Two folding blades turn with a drone's motor. This is the lower half of their carrier. Datum: centre of the motor's flat top, z up.

- M3 threads in the motor on a 12 mm radius at 60, 120, 240 and 300°. A shaft head, 15 mm in diameter and 2 mm high, stands at the centre.
- Blade pivots at x = ±40. Each is an 8 mm sleeve with its shoulder at z = 3 and a 5.96 mm spigot reaching 2.7 mm below.
- An upper plate lies at z = 15.7, held by a central M4 screw.
- Blade roots are round, 13 mm in radius about the pivot. Each has flats 2.5 mm from the pivot's centreline, reaching from 15.5 to 17.5 mm out; these must stop the blade at 90° either way.
- Each blade pulls 1.6 kN, shared with the upper plate. Torque: 4.7 N m.
- Outdoors, in spray.
- Make 1,200 yearly.

The pull and the blade stops decide this part. I mill it in one piece from 6061, so the pivot holes, the centring recess and the stops keep their places. Bare 6061 would pit in the spray, so the hub is black anodised and sealed after milling. The 15 µm coat narrows a bore by 0.01 to 0.015 mm, so the 6 mm holes and the 15.06 mm recess are milled that much larger; the model gives their sizes after anodising.

The base is 3 mm thick, as the sleeves' shoulders require. Each pivot end is 18 mm wide round a 6 mm hole, leaving 12 x 3 = 36 mm². Half the pull, 800 N, gives 22 MPa there. A 34 mm disc in the middle takes the four screws, and a recess of 15.06 mm centres the hub on the shaft head.

A rib 5 mm wide runs between the pivots. Its sides lie 2.5 mm from the centreline, exactly where the roots' flats arrive at a quarter turn. Its ends stop 13.7 mm from each pivot, 0.7 mm clear of the turning root.

The rib ends 0.4 mm below the upper plate. Only the 9 mm central boss reaches it, so the plate seats on the boss and sleeves. The boss carries the M4 thread.

The model, in CadQuery:

```python
"""Propeller hub, milled from 6061, then black anodised 15 µm and sealed."""

from math import cos, radians, sin
import cadquery as cq

CLEAR = {3: 3.4, 4: 4.5, 5: 5.5}
SHAFT_HEAD_D = 15
SHAFT_HEAD_T = 2
PIVOT_R, PROP_PLATE, PROP_DISC_D, PROP_END_D, PROP_BAR_W = 40, 3, 34, 18, 14
PROP_SCREWS = [(12 * cos(radians(a)), 12 * sin(radians(a))) for a in (60, 120, 240, 300)]
RIB_W = 5
RIB_NOSE = 13.7
RIB_BOSS_D = 10
ROOT_T = 10
PIVOT_WASHER_T = 1
SLEEVE_SEAT_D = 6  # after anodising
RIB_RELIEF = 0.4  # the upper plate bears on the boss and the sleeves only
DRAG_H, SHIM_T = 0.4, 0.3
PIVOT_STACK = DRAG_H + SHIM_T + ROOT_T + 2 * PIVOT_WASHER_T
PIVOT_HOLES = [(PIVOT_R, 0), (-PIVOT_R, 0)]
PROP_PILOT = (SHAFT_HEAD_D + 0.06, SHAFT_HEAD_T + 0.1)  # after anodising


def cylinder(d, height, places=((0, 0),)):
    """Upright cylinders standing on the XY plane."""
    return cq.Workplane("XY").pushPoints(places).circle(d / 2).extrude(height)


def prop_bar():
    return (
        cq.Workplane("XY")
        .rect(2 * PIVOT_R, PROP_BAR_W)
        .extrude(PROP_PLATE)
        .union(cylinder(PROP_END_D, PROP_PLATE, PIVOT_HOLES))
        .union(cylinder(PROP_DISC_D, PROP_PLATE))
        .edges("|Z")
        .filter(lambda e: abs(abs(e.Center().y) - PROP_BAR_W / 2) < 0.01)
        .fillet(4.2)
    )


def prop_rib():
    height = PROP_PLATE + PIVOT_STACK - RIB_RELIEF
    return (
        cq.Workplane("XY")
        .rect(2 * (PIVOT_R - RIB_NOSE), RIB_W)
        .extrude(height)
        .edges("|Z")
        .fillet(2)
        .union(cylinder(RIB_BOSS_D, height))
        .edges("|Z")
        .filter(lambda e: abs(e.Center().x) < RIB_BOSS_D and abs(abs(e.Center().y) - RIB_W / 2) < 0.01)
        .fillet(4.2)
    )


def make_propeller_hub():
    return (
        prop_bar()
        .cut(cylinder(CLEAR[3], PROP_PLATE, PROP_SCREWS))
        .cut(cylinder(SLEEVE_SEAT_D, PROP_PLATE, PIVOT_HOLES))
        .union(prop_rib())
        .union(cylinder(RIB_BOSS_D - 1, PROP_PLATE + PIVOT_STACK))
        .cut(cylinder(PROP_PILOT[0], PROP_PILOT[1]))
        .cut(cylinder(4, PROP_PLATE + PIVOT_STACK))
    )


result = make_propeller_hub()
```
